Each tail blade of an unmanned helicopter is held by a grip that turns to set its pitch. This part connects blade and grip. 24 a year.

Distances run outward from the grip's end face, which lies 56 mm from the rotor's axis:
- Grip: 49 mm flange, 27 mm pilot bore, four M4 threads on a 41 mm circle at 45°. A 3 mm dowel on the same circle, at 0°, fixes the blade's angle.
- A spindle and its nut, 19 mm across corners, stick out 7 mm through the pilot bore.
- Blade root: a flat bar 30 wide and 10 thick, starting at 18, with 6 mm bolts at 28 and 48. The bolts go through its thickness, parallel to the radius at 0°.
- Speed 4800 rpm. The blade pulls outward with 6 kN.
- The blade must be replaceable without opening the grip.
- Salt spray.

The pull decides the material: 7075-T6, turned from bar and then slotted, black anodised.

The flange matches the grip's 49 mm and is 5 mm thick, with a short spigot for centring. A 21 mm cup behind it clears the nut and ends 1 mm beyond the spindle. From there 9 mm of solid metal remains to the slot's floor, which stands 1 mm short of the blade's root so that the bolts alone locate it.

The slot is 10.04 mm wide, a close fit on the 10 mm root. The cheeks are 3.5 mm each, milled flat for the bolt heads. At the inner bolt, where the whole 6 kN passes, about 146 mm² is left: 41 MPa. Each bolt hole bears 3000 / (2 × 6 × 3.5) = 71 MPa.

Outside the body tapers from 32 to 26 mm, because metal further out only adds pull. With the fork's own mass, each M4 carries about 1.8 kN. Two bolts free the blade.

The model, in CadQuery:

```python
"""Tail fork. z runs outward from the rotor's axis; the grip's end face is z = 56."""

import math
import cadquery as cq

RUN = 0.05                    # play of a pilot or running fit, off the shaft
EASE = 0.5                    # lead-in chamfer
CLEAR = {3: 3.4, 4: 4.5, 5: 5.5, 6: 6.6, 8: 9, 10: 11, 12: 13}
TAIL_GRIP_TO = 56
TAIL_SPINDLE_END = 63
TAIL_FLANGE, TAIL_PCD, TAIL_PILOT, TAIL_FLANGE_T = 49, 41, 27, 5
TAIL_BOLTS = (84, 104)
TAIL_FORK_T = 17
TAIL_BLADE = dict(heel=-10, flat=10)
TAIL_FORK = (TAIL_BOLTS[0] + TAIL_BLADE["heel"] - 1, TAIL_BOLTS[1] + 8)       # floor and end of its slot


def tail_fork_blank():
    """The turned blank, with a lead-in at its outer corners."""
    floor, end = TAIL_FORK
    start, flange_top = TAIL_GRIP_TO - 2.5, TAIL_GRIP_TO + TAIL_FLANGE_T
    bore, pilot, flange = 21 / 2, (TAIL_PILOT - RUN) / 2, TAIL_FLANGE / 2
    root, tip = 32 / 2, 26 / 2
    slant = math.hypot(root - tip, end - floor)
    return (
        cq.Workplane("XZ")
        .polyline([
            (bore + EASE, start),
            (pilot - EASE, start),
            (pilot, start + EASE),
            (pilot, TAIL_GRIP_TO),
            (flange - EASE, TAIL_GRIP_TO),
            (flange, TAIL_GRIP_TO + EASE),
            (flange, flange_top - EASE),
            (flange - EASE, flange_top),
            (root, flange_top),
            (root, floor),
            (tip + EASE * (root - tip) / slant, end - EASE * (end - floor) / slant),
            (tip - EASE, end),
            (0, end),
            (0, TAIL_SPINDLE_END + 1),
            (bore, TAIL_SPINDLE_END + 1),
            (bore, start + EASE),
        ])
        .close()
        .revolve(360, (0, 0, 0), (0, 1, 0))
    )


floor, end = TAIL_FORK
fork_floor = cq.Workplane("XY", origin=(0, 0, floor))
flange_face = cq.Workplane("XY", origin=(0, 0, TAIL_GRIP_TO))

sides = (
    fork_floor
    .pushPoints([(TAIL_FORK_T / 2 + 5, 0), (-TAIL_FORK_T / 2 - 5, 0)])
    .rect(10, 40)
    .extrude(end - floor)
)
slot = fork_floor.rect(TAIL_BLADE["flat"] + 0.04, 40).extrude(end - floor)
blade_bolts = (
    cq.Workplane("YZ")
    .pushPoints([(0, z) for z in TAIL_BOLTS])
    .circle(6.1 / 2)
    .extrude(TAIL_FORK_T / 2, both=True)
)
flange_bolts = (
    flange_face
    .polarArray(TAIL_PCD / 2, 45, 360, 4)
    .circle(CLEAR[4] / 2)
    .extrude(TAIL_FLANGE_T)
)
dowel = flange_face.center(TAIL_PCD / 2, 0).circle((3 + RUN) / 2).extrude(TAIL_FLANGE_T)

result = (
    tail_fork_blank()
    .cut(sides)
    .cut(slot)
    .cut(blade_bolts)
    .cut(flange_bolts)
    .cut(dowel)
)
```
